- Purpose: close the gap under the front edge of a raised work table, so that hands, glue and dropped parts stay out.
- Datum: centre of the table's width, the strip's front plane, the deck's top.
- Table: top at z = 75, 12.7 mm thick, front edge 2 mm behind the front plane. It is fitted after the strip.
- Side housings: inner faces at x = ±430.
- Deck: M4 threads at x = -300, 0 and 300, 13 mm behind the front plane.
- Table posts: their front sides are 30 mm behind the front plane.
- Load: only the push of a forearm. Operators' wrists pass over the top edge all day.
- It must come off for repair. 150 a year.

Wrists pass over it, so the top edge should be level with the table and not sharp. I use an angle of 1.21 mm DC01, laser-cut and folded: 75 mm high, with a 24 mm foot that stops 6 mm short of the posts.

The sheet's rear face is 0.8 mm from the table's edge, so the two don't touch. At 859 mm long it leaves 0.5 mm to each housing. Three 5.5 mm holes in the foot give the M4 screws some play for lining it up. The screws end up under the table, out of sight, which means that the table comes off first.

It is too long for a deburring drum. The router breaks the flat blank's edges by 0.3 mm and a grinder dresses the ends. With only the front edges of its two ends broken, the top edge under the wrists would stay square along all 859 mm, so both corners of the top edge get the 0.3 mm break too. Black powder coat finishes it.

The part in build123d (millimetres):

```python
"""Front strip."""

from functools import cache
from build123d import *

def pair(a, middle=0):
    return [middle - a, middle + a]


def grid(us, vs):
    return [(u, v) for u in us for v in vs]


def row(count, pitch, middle=0):
    return [middle + (k - (count - 1) / 2) * pitch for k in range(count)]


SHEET = 1.21
BEND = 1.5  # inside radius in 18 gauge
EDGE_BREAK = 0.3  # on the strip's top edge and the front edges of its two ends
HALF = 525
DECK = 825
TABLE = 900
STRIP_Y = 115
HOUSING_W = 95
TABLE_X = HALF - HOUSING_W - 1
STRIP_SCREWS = grid(row(3, 300), [STRIP_Y + 13])


def up(z, points):
    """Places on a face that looks up; each place's z points out of the face."""
    return [Pos(x, y, z) for x, y in points]


def outline(points, radii=None):
    """A polygon whose corners {number: radius} are rounded."""
    with BuildSketch() as shape:
        Polygon(*points)
        for k, r in (radii or {}).items():
            fillet(shape.vertices().sort_by_distance((*points[k], 0))[0], r)
    return shape.sketch


def folded(path, t=SHEET, r=BEND, large=None):
    """The section of a folded sheet that lies to the left of path; large: {corner: outside radius} for rolled corners."""
    ways = [(Vector(b) - Vector(a)).normalized() for a, b in zip(path, path[1:])]
    normals = [Vector(-w.Y, w.X) for w in ways]
    shifts = [normals[0], *((a + b) / (1 + a.dot(b)) for a, b in zip(normals, normals[1:])), normals[-1]]
    points = [*path, *[tuple(Vector(p) + s * t)[:2] for p, s in zip(path, shifts)][::-1]]
    radii = {}
    for k, (a, b) in enumerate(zip(ways, ways[1:]), 1):
        outer = (large or {}).get(k, r + t)
        radii[k], radii[len(points) - 1 - k] = (outer, outer - t) if a.cross(b).Z > 0 else (outer - t, outer)
    return outline(points, radii)


def run(section, axis, start, end, mode=Mode.ADD):
    """Extrudes a section along X (drawn in y, z), Y (x, z) or Z (x, y)."""
    plane = {"X": Plane.YZ.offset(start), "Y": Plane.XZ.offset(-start), "Z": Plane.XY.offset(start)}[axis]
    extrude(plane * section, amount=end - start, dir=[int(a == axis) for a in "XYZ"], mode=mode)


def dress(corners, axis, start, end):
    """Breaks the straight edges that run along the axis through these corners."""
    with BuildSketch() as wedges:
        with Locations(*corners):
            RegularPolygon(EDGE_BREAK, 4)
    run(wedges.sketch, axis, start, end, Mode.SUBTRACT)


@cache
def turned(*profile):
    """A solid of revolution about z, from (diameter, z) corners."""
    with BuildPart() as body:
        with BuildSketch(Plane.XZ):
            Polygon(*[(d / 2, z) for d, z in profile])
        revolve(axis=Axis.Z)
    return body.part


def rod(d, z0, z1, bore=0):
    return turned((bore, z0), (d, z0), (d, z1), (bore, z1))


def place(places, shape, mode=Mode.ADD):
    with Locations(*places):
        add(shape, mode=mode)


def drill(places, d, depth):
    place(places, rod(d, -depth, 0), Mode.SUBTRACT)


blank = False

with BuildPart() as strip:
    run(folded([(0, TABLE - DECK), (0, 0), (24, 0)]), "X", *pair(TABLE_X + 0.5))
    drill(up(SHEET, [(x, y - STRIP_Y) for x, y in STRIP_SCREWS]), 5.5, SHEET)
    if not blank:
        dress(grid(pair(TABLE_X + 0.5), [0]), "Z", 0, TABLE - DECK)
        dress(grid((0, SHEET), [TABLE - DECK]), "X", *pair(TABLE_X + 0.5))  # both corners of the top edge, under the wrists

result = strip.part
```
